On a simulator leg, an M16 nut, 24 mm across flats, clamps a rod end's ball onto its pin, and something has to keep that nut away from the rod end's eye. The ball's flat end face lies 12.5 mm from its centre and is 25.2 mm across, with a 21 mm mouth to its bore; the pin steps down to its M16 end just inside. When the eye tilts to its limit of 17 degrees, its edge comes within 13.5 mm of the pin's axis at the plane of that face, and further out it leaves more room. The thread has at least 25 mm to spare for nut and spacer together. Three go into each machine, so 300 a year.

The nut's corners lie 13.9 mm from the axis, and the tilted eye comes to 13.5, so a nut set straight on the ball has no safe room. A plain ring moves it outward to where the eye stands clear.

The ring is 25 mm across. That nearly covers the ball's end face. At full tilt it leaves 1 mm to the eye straight outward, but only 0.4 mm to the eye's inner edge, which lies just behind the plane of the ball's face. The hole lets the ring sit 0.5 mm off centre, and then 0.15 mm is left, so it is centred by eye before the nut is tightened. Its 17 mm hole passes the M16 thread and leaves a 2 mm wide contact on the ball, outside the bore's mouth.

At 5 mm thick it puts the nut 17.5 mm from the ball's centre, where the eye is some 9 mm away from the corners straight outward, and 3.8 mm at its nearest. The nut is 19.6 high with its collar, so both fit on the thread.

It only takes clamping pressure, but S235 bears that only if the nut's torque is held down. The ring touches the ball on 145 mm², between 21 and 25 mm across. At the 200 N m that is usual for M16, the nut pulls with up to 200 / (0.15 x 0.016) = 83 kN, which is some 580 MPa, and S235 yields at 235. The nut is therefore tightened to 60 N m: at most 25 kN, or 173 MPa. The ring is turned, drilled and parted off from bar, then blackened.

CAD program (OpenSCAD, mm):

```openscad
// Ball spacer. Keeps the outer nut clear of the tilted rod end.

$fn = 96;

PIN_NECK = 25;
BALL_SPACER_T = 5;
PIN_WAY = 17;

eps = 0.01;

module ring(outside, inside, height) {
    difference() {
        cylinder(d = outside, h = height);
        translate([0, 0, -eps])
            cylinder(d = inside, h = height + 2 * eps);
    }
}

ring(PIN_NECK, PIN_WAY, BALL_SPACER_T);
```
